Three fog nozzles in a robot's turning head each need compressed air and peroxide solution. One air tube and one liquid tube come up the neck. This part splits both three ways.

Requirements:
- Air: 45 l/min (free air) at 2.8 bar, 3.5 bar at most. Liquid: 15 ml/min of 8 % hydrogen peroxide at the same pressure.
- The two must never mix here.
- Air fittings: M6, thread 5 mm long, 12 mm across flats. Liquid fittings: M5, thread 4 mm long, 10 mm across flats. Four of each.
- It sits on a flat wall with two 3.2 mm pilot holes, 22 mm apart on a level line. The screws' heads are 8 mm wide and are driven from the front.
- All outlets face forward, toward the nozzles. The air tube arrives from one side and the liquid tube from the other.
- 150 a year.

Two separate galleries in one solid block can't leak into each other, and straight drilling is all that they need. The block is sawn from 316 bar, which peroxide doesn't attack, milled flat at both ends, where the inlet fittings seal, then drilled and tapped in a jig. A mould or casting wouldn't pay at 150 a year.

It measures 70 × 40 × 20 mm. The air row lies 11 mm above the middle and the liquid row 11 mm below. Each gallery is a blind hole, 58.5 mm deep, from its own end, so no plugs are needed. Outlets follow at 22 mm pitch, which leaves room for a spanner on 12 mm hexagons.

The air gallery is 5 mm, the M6 tapping drill: 45 l/min at 2.8 bar flows at about 10 m/s, with negligible loss. The liquid one is 4.2 mm, for M5. Threads are 6 mm deep. The two 4.5 mm screw holes lie between the rows, over 6 mm from either gallery.

The part in FreeCAD (millimetres):

```python
"""Manifold, drawn lying on its back: the wall is at z = 0, z points forward and y up."""

import FreeCAD as App
import Part
from FreeCAD import Vector

MANIFOLD = (70, 40, 20)
MANIFOLD_ROW = 11
MANIFOLD_PITCH = 22
AIR, LIQUID = (6, 6, 12, 19), (4, 5, 10, 17)  # push-in fittings: tube, thread, across flats, height
CLEAR = {3: 3.4, 4: 4.5, 5: 5.5, 6: 6.6, 8: 9}  # clearance holes; tapped holes are drawn at the thread's size
SIDES = (-1, 1)


def manifold_ports(fitting):
    """The inlet and the three outlets of the air row, which is the upper one, or of the liquid row."""
    side = 1 if fitting == AIR else -1
    inlet = App.Placement(
        Vector(side * MANIFOLD[0] / 2, side * MANIFOLD_ROW, MANIFOLD[2] / 2),
        App.Rotation(Vector(0, 1, 0), side * 90),
    )
    return [inlet] + [
        App.Placement(Vector(k * MANIFOLD_PITCH, side * MANIFOLD_ROW, MANIFOLD[2]), App.Rotation())
        for k in (-1, 0, 1)
    ]


def drill(port, radius, depth):
    """A flat-ended hole that goes into the block from a port."""
    hole = Part.makeCylinder(radius, depth, Vector(0, 0, 0), Vector(0, 0, -1))
    return hole.transformed(port.toMatrix())


GALLERY_L = MANIFOLD[0] / 2 + MANIFOLD_PITCH + 1.5
CORE = {5: 4.2, 6: 5}  # tapping drills of the fittings' threads

block = Part.makeBox(*MANIFOLD, Vector(-MANIFOLD[0] / 2, -MANIFOLD[1] / 2, 0))
for fitting in (AIR, LIQUID):
    inlet, *outlets = manifold_ports(fitting)
    block = block.cut(drill(inlet, CORE[fitting[1]] / 2, GALLERY_L))
    block = block.cut([drill(port, CORE[fitting[1]] / 2, MANIFOLD[2] / 2) for port in outlets])
    block = block.cut([drill(port, fitting[1] / 2, 6) for port in (inlet, *outlets)])
block = block.cut([
    Part.makeCylinder(CLEAR[4] / 2, MANIFOLD[2] + 2, Vector(side * MANIFOLD_PITCH / 2, 0, -1))
    for side in SIDES
])

result = block
Part.show(result)
```
